- Small trim weight, about 0.2 kg, carried on top of a test rover's equipment frame.
- It lies across two level rails, each 25 wide, with centre lines 136 apart.
- Two angle brackets stand on the rails in front of it. Their M5 screws point at its front face, 12.5 above the rails and 136 apart.
- A second bar of the same kind is stacked on it, and webbing straps hold the stack.
- A battery stands behind. The space from brackets to battery is 30 mm.
- It must shift sideways for trimming without new holes.
- Two a year.

The bar has to slide sideways and still be clamped by two M5 screws. A 25 x 25 slotted profile does both: nuts in its front slot sit 12.5 mm above the rails, in line with the brackets, and can be moved anywhere along it. It needs only two saw cuts.

At 0.75 kg a metre, 272 mm gives the 0.2 kg asked for. The rails measure 161 mm over their outer faces, so the bar overhangs and can be shifted while it still rests on both. Flat sides let the next bar lie squarely on top. It leaves 5 mm of the 30 mm space free in front of the battery.

The part in CadQuery (millimetres):

```python
"""Long ballast bar, drawn standing on one end at z = 0; on the rover it lies level across the rails."""

import math
import cadquery as cq

BAR = 25  # slotted profile
SLOT_W, SLOT_LIP, SLOT_ROOM, SLOT_DEEP, SLOT_WEB = 6.5, 2, 14.3, 8, 1.5  # 0.75 kg a metre
LONG_BAR = 272


def sin(degrees):
    return math.sin(math.radians(degrees))


def cos(degrees):
    return math.cos(math.radians(degrees))


SLOT_HALF = [(SLOT_W / 2, BAR / 2), (SLOT_W / 2, BAR / 2 - SLOT_LIP), (SLOT_ROOM / 2, BAR / 2 - SLOT_LIP), (SLOT_ROOM / 2, SLOT_ROOM / 2 + SLOT_WEB), (BAR / 2 - SLOT_DEEP - SLOT_WEB, BAR / 2 - SLOT_DEEP)]
BAR_SIDE = [(BAR / 2 - 1, BAR / 2), *SLOT_HALF, *[(-x, y) for x, y in reversed(SLOT_HALF)], (1 - BAR / 2, BAR / 2)]
BAR_OUTLINE = [(x * cos(a) - y * sin(a), x * sin(a) + y * cos(a)) for a in (0, 90, 180, 270) for x, y in BAR_SIDE]
BAR_PORT = 5  # the core size of M6
length = LONG_BAR

bar = (
    cq.Workplane("XY")
    .polyline(BAR_OUTLINE)
    .close()
    .moveTo(0, 0)
    .circle(BAR_PORT / 2)
    .extrude(length)
)

result = bar
```
